- Insulates half of one heated zone in a 1,200 °C split tube furnace and holds its eight heating coils. Three are stacked in the fixed half.
- Datum: tube axis on the parting face, zone mid-height; x is depth, -y the rear.
- Hot cavity: 176 mm diameter. Zone height: 168 mm.
- The surrounding steel shell is 280 mm wide and 150 mm deep inside, with 2 mm bend radii.
- Coils: 14 mm outside, 150 mm long, upright on a 101 mm radius, every 19° from -66.5° to 66.5°. Together they give 0.7 kW (6.1 A x 115 V). They must radiate into the cavity but not fall out.
- A fibre arc 19.6 mm wide and 9 mm thick, on a 103 mm radius, carries the coils from below.
- Wire links rise 4 mm above the coils. From both end coils, 4 mm leads run at z = 81 and leave the rear at x = 66 and 134. They lengthen when hot.
- 180 a year.

Each coil has to see the cavity and still be held by the fibre. Its 14.5 mm channel therefore opens inward through a slot only 9 mm wide, and lips about 7 mm thick at their edges keep the coil in. The slot is 136 mm long, so 7 mm of the coil stays covered at each end.

- **Material:** ceramic fibre board of a 1,400 °C grade insulates, stands the heat and mills easily.
- **Channels:** they run through the full height, because the coils can only enter endwise. A 20 x 9 mm arc in the underside takes the supporting floor.
- **Insulation:** about 40 mm of fibre remains behind the coils at the sides and 43 mm at the back.
- **Lead grooves:** they are 8 mm wide and 9 mm deep in the top. One passes behind all the coils, so both leads leave at the rear.
- **End pockets:** 17 mm wide and 24 mm deep, they let the leads grow. Above the slot they leave 101 - 8.5 - 88 = 4.5 mm to the hot face.
- **Back corners:** 3 mm chamfers clear the shell's bends.

CAD program (CadQuery, mm):

```python
"""Fixed zone block."""

import math
import cadquery as cq

BOTH = (-1, 1)
LINER_X = 150
LINER_Y = 140
CAVITY_D = 176
ZONE = 168
COIL_L = 150
COIL_R = 101
COIL_ANGLES = [19 * (k - 3.5) for k in range(8)]
CHANNEL_D, CHANNEL_R = 14.5, COIL_R - 0.2  # each turn is bedded in cement against the back of its channel
SLOT_W, SLOT_L = 9, 136
FLOOR_R = 103
FLOOR_W = 20
FLOOR_T = (ZONE - COIL_L) / 2
LEAD_GROOVE_W = 8
LEAD_RELIEF = (17, 24)  # across, deep: room at the end coils' tops for the lead-outs to grow
LEAD_X, LEAD_Y = (COIL_R * f(math.radians(COIL_ANGLES[-1])) for f in (math.cos, math.sin))
SIDE_LEAD_X = (66, 134)


def bore(d, z0, z1, at=((0, 0),)):
    return cq.Workplane("XY", origin=(0, 0, z0)).pushPoints(at).circle(d / 2).extrude(z1 - z0)


def both_sides(half):
    """An outline that is symmetric about y = 0, from its half on +y."""
    return [*[(x, -y) for x, y in half], *half[::-1]]


def coil_centre(angle, radius=COIL_R):
    a = math.radians(angle)
    return radius * math.cos(a), radius * math.sin(a)


LINER_OUTLINE = both_sides([(0, LINER_Y - 0.2), (LINER_X - 3, LINER_Y - 0.2), (LINER_X, LINER_Y - 3.2)])  # back corners clear the inner shell's bends


def along_coils(radius, width, z0, z1):
    """An arc with round ends, from the first coil to the last."""
    first, last = COIL_ANGLES[0], COIL_ANGLES[-1]
    inner, outer = radius - width / 2, radius + width / 2
    x, y = coil_centre(last, radius)
    a = math.radians(last)
    tip_x, tip_y = x - width / 2 * math.sin(a), y + width / 2 * math.cos(a)
    return (
        cq.Workplane("XY", origin=(0, 0, z0))
        .moveTo(*coil_centre(first, outer))
        .threePointArc((outer, 0), coil_centre(last, outer))
        .threePointArc((tip_x, tip_y), coil_centre(last, inner))
        .threePointArc((inner, 0), coil_centre(first, inner))
        .threePointArc((tip_x, -tip_y), coil_centre(first, outer))
        .close()
        .extrude(z1 - z0)
    )


def zone_block(lead_ways):
    """Half of one zone: eight coils lie behind fibre lips and radiate through slots. The lead-outs follow lead_ways in its top."""
    top, (relief, depth) = ZONE / 2, LEAD_RELIEF
    block = cq.Workplane("XY", origin=(0, 0, -top)).polyline(LINER_OUTLINE).close().extrude(ZONE)
    block = block.cut(bore(CAVITY_D, -top, top))
    block = block.cut(bore(CHANNEL_D, -top, top, [coil_centre(a, CHANNEL_R) for a in COIL_ANGLES]))
    for angle in COIL_ANGLES:
        x, y = coil_centre(angle)
        plane = cq.Plane(origin=(x, y, 0), xDir=(0, 0, 1), normal=(-x, -y, 0))
        block = block.cut(cq.Workplane(plane).slot2D(SLOT_L, SLOT_W).extrude(COIL_R - CAVITY_D / 2 + 2))
    block = block.cut(along_coils(FLOOR_R, FLOOR_W, -top, FLOOR_T - top))
    block = block.cut(along_coils(COIL_R, LEAD_GROOVE_W, COIL_L / 2, top))  # for the upper links
    block = block.cut(bore(relief, top - depth, top, [(LEAD_X, s * LEAD_Y) for s in BOTH]))
    for way in lead_ways:
        for (ax, ay), (bx, by) in zip(way, way[1:]):
            groove = (
                cq.Workplane("XY", origin=(0, 0, COIL_L / 2))
                .center((ax + bx) / 2, (ay + by) / 2)
                .slot2D(
                    math.hypot(bx - ax, by - ay) + LEAD_GROOVE_W,
                    LEAD_GROOVE_W,
                    math.degrees(math.atan2(by - ay, bx - ax)),
                )
                .extrude(top - COIL_L / 2)
            )
            block = block.cut(groove)
    return block


SIDE_LEAD_WAYS = [[(LEAD_X, s * LEAD_Y), (x, s * LEAD_Y), (x, -LINER_Y - 6)] for x, s in zip(SIDE_LEAD_X, BOTH)]

result = zone_block(SIDE_LEAD_WAYS)
```
